- Forty a year, in pairs: the ribs through which a glass lifter's wrist hangs on its boom.
- Datum: the tilt pin, 25 mm; sizes forward (a) and up (b).
- The boom's nose turns between the ribs and, with its bush flanges, is 87 mm wide.
- A second pin, 20 mm, at a = 38, b = 175 takes the tilt links.
- The rib stands between two cross plates, at b = -199 and b = 195, that begin at a = 18.
- A carriage slides past in front; its rearmost edge is at a = 63.
- Load on both ribs together: up to 12 kN from the links and 14 kN on the tilt pin, in any direction in the rib's plane.
- Dust, rain, and a slow swing many times a day.

The rib is a beam 394 mm high, held at both ends and loaded near the middle. Each carries 7 kN from the tilt pin, which gives 7 x 0.394 / 4 = 0.69 kN m.

The carriage fixes the front edge: straight, at a = 60, 3 mm clear. So the depth has to grow backward. Round the tilt pin the plate bulges to a radius of 32 mm and is 92 mm deep; less the hole, that gives about 50 MPa in 12 mm S355. From there the outline narrows through 30 mm hollows to 42 mm, 75 mm from the pin. That is the weakest section: 3.5 kN x 124 mm gives about 120 MPa.

The pins press on the holes with under 30 MPa, so the plate needs no thicker boss.

It is laser-cut. Both ribs are then reamed in line after they are welded to the cross plates, and before side plates block the way.

The part in build123d (millimetres):

```python
"""Wrist rib."""

import math
from build123d import *

CRANK_PIN = (38, 175)
TILT_PIN_D = 25
LINK_PIN_D = 20
BLOCK_A = (18, 146)
BLOCK_B = (-211, 207)
TIE_T = 12
RIB_T = 12


def around(*circles):
    """The outline of a string drawn anticlockwise round circles (x, y, radius) and sharp corners (x, y)."""
    rings = [(Vector(c[0], c[1]), c[2] if len(c) > 2 else 0) for c in circles]
    runs = []
    for (p, r), (q, s) in zip(rings, rings[1:] + rings[:1]):
        normal = (q - p).normalized().rotate(Axis.Z, -math.degrees(math.acos((r - s) / (q - p).length)))
        runs.append((p + normal * r, q + normal * s))
    edges = []
    for (start, end), (onward, _), (_, radius) in zip(runs, runs[1:] + runs[:1], rings[1:] + rings[:1]):
        edges.append(Edge.make_line(start, end))
        if radius:
            edges.append(Edge.make_tangent_arc(end, end - start, onward))
    return Face(Wire(edges))


def holes(points, diameter, plane=Plane.XY):
    """Through holes, square to the plane."""
    with Locations(*[plane.location * Pos(x, y) for x, y in points]):
        Hole(diameter / 2)


rear, low, top = BLOCK_A[0], BLOCK_B[0] + TIE_T, BLOCK_B[1] - TIE_T
with BuildPart() as rib:
    extrude(around((rear, low), (60, low), (60, top), (rear - 2, top), (rear - 2, CRANK_PIN[1] - 30), (rear - 30, 75, -30), (0, 0, 32), (rear - 30, -75, -30)), RIB_T)
    holes([(0, 0)], TILT_PIN_D)
    holes([CRANK_PIN], LINK_PIN_D)

result = rib.part
```
